Right half of a toy car's mist cannon; its left twin meets it at x 0. 60,000 a year. Datum: floor under the car's middle; y rear, z up, in mm. Barrel axis: from y 31.3, z 142.7, falling 8 degrees rearward; u along it, v above.
- Twin: screws 2×6, driven from this side, and spigots 4 wide, 1 long, at y/z 45.3/121.8, 68/108, 63.5/96 and 75.7/144.5.
- Muzzle: 21.5 across at u 0, with a 23 square flange up to u 5.9.
- Water tank: 14 wide, v −5.5 to 11.4, up to u 33.7; filler neck 7.4 at u 24.
- Roof top: z 113, up to y 52.8, then a lower edge up to y 54.5; screw from below at x −6, y 49.8.
- Rear deck: z 87, 1.3 thick, ends at y 55.5, with a slot 5.4 × 2.6 at y 52.1.
- Cage peg, 2.35 thick, at y 68.5, z 87.8, enters from the side.
- Trim pegs, 1.46: y/z 60/114.7, 73.3/102.5; u/v 28/−7.2, 36.5/−7.2.
- Four 0.6 wires arrive at z 91.5.
- Landing: 25 N downward. Water may spill.

Splitting the cannon down its middle lets the tank with its muzzle be laid into one half and trapped by the other. This half is an ABS shell with 1.3 mm walls, drawn from the mould along x. Only the roof screw's hole lies across that draw, along z: the mould needs a small slide under the pedestal, whose 1.6 mm pin draws down at least 5 mm before the half is ejected.

Ribs inside hold the tank behind its flange and near its rear end. Half openings in the seam let out the muzzle, the filler neck and the wires. A drain at the foot lets spilt water leave and air come in.

The barrel stands on a pedestal that rests on the roof, with a wider plinth, and steps down behind the deck. So 25 N go straight into the roof. The roof screw is backed by a hook in the deck's slot and by a slot that drops over the cage's peg, which together keep the tall cannon from rocking.

Screw heads sink into wells on this side, and recesses at the seam take the twin's spigots. Raised ribs and panels outside are decoration, all drafted to leave the mould.

The part in CadQuery (millimetres):

```python
"""Cannon shell right."""

import math
import cadquery as cq

DRAFT = 1  # degrees, on moulded walls
FINE_DRAFT = 0.6  # on ribs, bosses and bores
WALL = 1.3
PILOT_D = 1.6
CLEAR_D = 2.3
BOSS_D = 4.2
WELL_D = 4.4
DECK_Z = 87
HOOK_X, HOOK_Y = 2.5, (51, 53.2)  # the cannon's foot hooks into the deck
BAR_D = 2.8
DOWEL_D = 1.8
TAIL = (68.5, 87.8)
ROOF_Z = 110.8
ROOF_T = 1.3
ROOF_PANEL = 0.9
MUZZLE_AT = (31.3, 142.7)
CANNON_PITCH = 8
MUZZLE_D = 21.5
HEAD_X, HEAD_V, HEAD_L, HEAD_ROUND, SNOUT, HOOD_V = 15.8, 15, 48, 9, 13.2, 16
PEDESTAL_X, PEDESTAL_FACET, PLINTH = 11.8, 3, (2.4, 2.8)
PEDESTAL = [(40.5, 132.5), (37.6, ROOF_Z + ROOF_T + ROOF_PANEL), (56.5, ROOF_Z + ROOF_T + ROOF_PANEL), (56.5, 85), (76, 85), (76.5, 114), (70.5, 120), (68.2, 129.5)]
SHELL_SCREWS = [(45.3, 121.8), (68, 108), (63.5, 96), (75.7, 144.5)]  # (y, z), from the right side
CANNON_FOOT_SCREW, CANNON_LEAD_Z, DRAIN_Y = (6, 49.8), 91.5, 72.5
RAIL_PEGS = [(60, 114.7), (73.3, 102.5)]
PIPE_U = (28, 36.5)
PIPE_PEG_V = -7.2
FLANGE_U = 4.35
FLANGE_T = 1.5
TANK_X = 7
TANK_V = (-5.5, 11.4)
TANK_END = 32.5
FILLER_U = 24
NECK_D = 7.4
FLAT = cq.Location()
SIDE, FRONT = cq.Plane.named("YZ").location, cq.Plane.named("XZ").location  # (y, z) rising along x, and (x, z) rising toward the nose
HEAD = cq.Location((0, *MUZZLE_AT), (1, 0, 0), -CANNON_PITCH)  # its y is u, its z is v
HEAD_SIDE, HEAD_FACE = HEAD * SIDE, HEAD * cq.Plane((0, 0, 0), (1, 0, 0), (0, 1, 0)).location  # (u, v) rising along x; (x, -v) rising along u


def tan(degrees):
    return math.tan(math.radians(degrees))


def rect(x0, x1, y0, y1):
    return [(x0, y0), (x1, y0), (x1, y1), (x0, y1)]


def sketch(points, inset=0, r=0, z=0):
    """A closed outline through (x, y) or (x, y, corner radius), set in by inset, at the height z."""
    spots, corners = [cq.Vector(p[0], p[1], z) for p in points], []
    turn = math.copysign(1, sum(a.x * b.y - b.x * a.y for a, b in zip(spots, spots[1:] + spots[:1])))
    for k, p in enumerate(spots):
        a, b = (spots[k - 1] - p).normalized(), (spots[(k + 1) % len(spots)] - p).normalized()
        half, middle, way = math.acos(max(a.dot(b), -1)) / 2, (a + b).normalized(), math.copysign(1, b.cross(a).z * turn)
        radius = points[k][2] if len(points[k]) > 2 else r
        radius = radius and max(radius - inset * way, 0.05)
        p = p + middle * (inset * way / math.sin(half))
        corners.append((p + a * (radius / math.tan(half)), p + middle * (radius / math.sin(half) - radius), p + b * (radius / math.tan(half)), radius))
    edges = []
    for (start, crown, end, radius), after in zip(corners, corners[1:] + corners[:1]):
        if radius:
            edges.append(cq.Edge.makeThreePointArc(start, crown, end))
        edges.append(cq.Edge.makeLine(end, after[0]))
    return cq.Wire.assembleEdges(edges)


def slab(points, z0, z1, draft=DRAFT, r=0, inset=0, on=FLAT):
    """An outline extruded from z0 to z1, narrowing by the draft."""
    foot = sketch(points, inset, r, z0)
    if not draft:
        return cq.Solid.extrudeLinear(foot, [], cq.Vector(0, 0, z1 - z0)).moved(on)
    top = sketch(points, inset + abs(z1 - z0) * tan(draft), r, z1)
    return cq.Solid.makeLoft([foot, top], True).moved(on)


def block(x0, x1, y0, y1, z0, z1):
    return cq.Solid.makeBox(x1 - x0, y1 - y0, z1 - z0, cq.Vector(x0, y0, z0))


def peg(x, y, d, z0, z1, draft=FINE_DRAFT, on=FLAT):
    """A round boss or hole, d across at z0, narrowing by the draft toward z1."""
    high = abs(z1 - z0)
    foot, way = cq.Vector(x, y, z0), cq.Vector(0, 0, math.copysign(1, z1 - z0))
    if draft:
        return cq.Solid.makeCone(d / 2, d / 2 - high * tan(draft), high, foot, way).moved(on)
    return cq.Solid.makeCylinder(d / 2, high, foot, way).moved(on)


def spun(profile, at=(0, 0), on=FLAT):
    """A profile of (radius, height) revolved about the plane's normal."""
    body = cq.Solid.revolve(sketch(profile).moved(FRONT), [], 360, cq.Vector(0, 0, 0), cq.Vector(0, 0, 1))
    return body.moved(on * cq.Location((*at, 0)))


def bodies(solids):
    """Several solids on one workplane, to be joined or cut together."""
    return cq.Workplane().newObject(solids)


def vault(x0, x1, y0, y1, high, big, small, inset=0):
    """A drafted half barrel on z = 0: rounded by big along x and by small at its ends."""
    body = cq.Workplane(obj=slab(rect(x0, x1, y0, y1), 0, high - inset, inset=inset))
    body = body.edges("|X and >Z").fillet(big - inset)
    if small > inset:
        body = body.edges().filter(lambda e: e.Center().z > 0.01 and e.BoundingBox().xlen < 1).fillet(small - inset)
    return body.val()


def cannon_body(wall=0):
    """Snout, hood, barrel, rear ring, side box and pedestal of the left shell; with a wall, the room inside."""
    chevron = slab([(4, 20), (13, -1), (6, -20), (30, -20), (30, 20)], -1, 20, inset=wall)
    head = [
        vault(0, 18, -SNOUT, SNOUT, SNOUT, 5, 1.2, wall),
        vault(5.5, 18, -HOOD_V, HOOD_V, HEAD_X + 0.9, HEAD_ROUND + 0.5, 0.9, wall).intersect(chevron),
        vault(13.5, HEAD_L - 1, -HEAD_V, HEAD_V, HEAD_X, HEAD_ROUND, 1, wall),
        vault(42, HEAD_L, -HEAD_V - 0.6, HEAD_V + 1.6, HEAD_X + 0.6, HEAD_ROUND + 0.4, 2.2, wall),
        slab(rect(25, 45, -5.4, 4.6), 5, HEAD_X + 2.6 - wall, 2, 1.6, wall - 0.4),
        slab(rect(15, 38, 9, HOOD_V - 0.05), 0, 5.6 - wall, DRAFT, 0, wall),
    ]
    x, u = PEDESTAL_X - PEDESTAL_FACET - 1.4 * wall, 10.4
    facet = slab([(x - 1, u - 1), (x + 8, u + 8), (x + 8, u - 1)], -40, 0, 0, on=HEAD)
    pedestal = slab(PEDESTAL, 0, PEDESTAL_X - wall, FINE_DRAFT, 0, wall, SIDE).cut(facet)
    return bodies([s.moved(HEAD_SIDE) for s in head] + [pedestal]).combine()


def cannon_notches():
    """Openings in the seam: muzzle, filler, lead, and a drain that also lets the air in."""
    return [
        peg(0, 0, MUZZLE_D + 0.2, -1, 2, 0, HEAD_FACE),
        peg(0, FILLER_U, NECK_D + 0.3, HEAD_V - 2, HOOD_V + 1, 0, HEAD),
        peg(0, CANNON_LEAD_Z, 3.2, -PEDESTAL[2][0] + 0.3, -PEDESTAL[2][0] - 2, 0, FRONT),
        peg(0, DRAIN_Y, 4, PEDESTAL[3][1] - 0.3, PEDESTAL[3][1] + 2, 0),
    ]


def cannon_pilot():
    return peg(*CANNON_FOOT_SCREW, PILOT_D, PEDESTAL[1][1] + 5.4, 40, 0)


def rib(points):
    return slab(points, HEAD_X + 2.6, 0, FINE_DRAFT, on=HEAD_SIDE)


# ribs that hold the tank
x, y = CANNON_FOOT_SCREW
inside = (
    cannon_body(WALL)
    .cut(rib(rect(FLANGE_U + FLANGE_T - 0.1, FLANGE_U + FLANGE_T + 1.3, -5.5, 1.5)).intersect(block(TANK_X + 1.5, 30, 0, 99, 0, 199)))
    .cut(rib(rect(TANK_END - 2.4, TANK_END - 1, -20, 20)).cut(block(-TANK_X, TANK_X, 20, 40, TANK_V[0], 20).moved(HEAD)))
    .cut(rib(rect(44.5, HEAD_L, 6.9, 9.5)))
    .cut(bodies([peg(y0, z0, WELL_D + 2, 0, HEAD_X, -FINE_DRAFT, SIDE) for y0, z0 in SHELL_SCREWS]))
    .cut(slab(rect(y - 2.1, y + 2.1, PEDESTAL[1][1], PEDESTAL[1][1] + 4.6), PEDESTAL_X, x - 2.2, FINE_DRAFT, on=SIDE))
)

shell = cannon_body()
shell = shell.union(bodies([
    spun([(2, 10), (3.5, 10), (3.4, HEAD_X + 2, 0.4), (2.1, HEAD_X + 2, 0.4)], (16, -2), HEAD_SIDE),
    spun([(1.7, 10), (2.7, 10), (2.6, SNOUT + 0.8), (1.8, SNOUT + 0.8)], (6.4, 0), HEAD_SIDE),
]))
shell = shell.union(bodies([slab(rect(u0, u0 + 1.2, -5, 4.2), HEAD_X + 2.4, HEAD_X + 3.1, 10, on=HEAD_SIDE) for u0 in (27, 29.2, 31.4, 33.6)]))
shell = shell.union(bodies([slab(rect(58.2, 67, z, z + 1.4), PEDESTAL_X - 0.3, PEDESTAL_X + 0.8, 10, on=SIDE) for z in (100, 102.2, 104.4)]))
shell = shell.union(bodies([
    slab(outline, PEDESTAL_X - 0.3, PEDESTAL_X + 0.9, 15, 0.8, on=SIDE)
    for outline in (rect(65.5, 75.4, 90, 96.6), rect(48, 55, 117.2, 122.6), rect(57, 67.5, 117.2, 121))
]))
shell = shell.union(slab(rect(2, 13, -3.9, -2.7), SNOUT - 0.3, SNOUT + 0.7, 10, on=HEAD_SIDE))  # rib along the snout
(y, z), (out, high) = PEDESTAL[1], PLINTH
plinth = [(y - out, z), (y + 3.2, z), (y + 3.2, z + high), (y - out + 0.8, z + high), (y - out, z + high - 0.8)]
shell = shell.union(slab(plinth, 0, PEDESTAL_X - 0.2, FINE_DRAFT, on=SIDE))
shell = shell.union(spun([(0.8, PEDESTAL_X - 0.3), (2, PEDESTAL_X - 0.3), (1.8, PEDESTAL_X + 1.2), (0.9, PEDESTAL_X + 1.2)], (69.8, 101.4), SIDE))
shell = shell.union(bodies([slab(rect(58.2, 63.6, z, z + 1.4), PEDESTAL_X - 0.3, PEDESTAL_X + 0.8, 10, on=SIDE) for z in (89, 91.2, 93.4, 95.6, 97.8)]))
(near, far), wall, z = HOOK_Y, PEDESTAL[3][0] + 0.6, DECK_Z + 0.3
hook = [(wall, z), (far, z), (far, z - 1.9), (far - 0.4, z - 2.3), (near + 0.4, z - 2.3), (near, z - 1.9), (near, z + 2.4, 1), (wall, z + 2.4)]
shell = shell.union(slab(hook, 0, HOOK_X, FINE_DRAFT, on=SIDE))
shell = shell.cut(inside)

(y, z), r = TAIL, BAR_D / 2 - 0.2  # a slot that drops over the cage's tail peg
fork = [(y - r - 0.8, z - 3), (y + r + 0.8, z - 3), (y + r, z - 1), (y + r, z + r, r - 0.05), (y - r, z + r, r - 0.05), (y - r, z - 1)]
shell = shell.cut(bodies(cannon_notches() + [cannon_pilot(), slab(fork, PEDESTAL_X - 2, 20, 0, on=SIDE)]))
shell = shell.cut(bodies(
    [peg(*p, DOWEL_D - 0.3, PEDESTAL_X - 2, 20, 0, SIDE) for p in RAIL_PEGS]
    + [peg(u0, PIPE_PEG_V, DOWEL_D - 0.3, HEAD_X - 2, 20, 0, HEAD_SIDE) for u0 in PIPE_U]
))
shell = shell.cut(bodies([
    s
    for y, z in SHELL_SCREWS
    for s in (
        peg(y, z, WELL_D - 0.2, 2.5, 20, -FINE_DRAFT, SIDE),
        peg(y, z, CLEAR_D, 0, 3, 0, SIDE),
        peg(y, z, BOSS_D + 0.05, -1, 1.1, 0, SIDE),
    )
]))

result = shell.mirror("YZ")
```
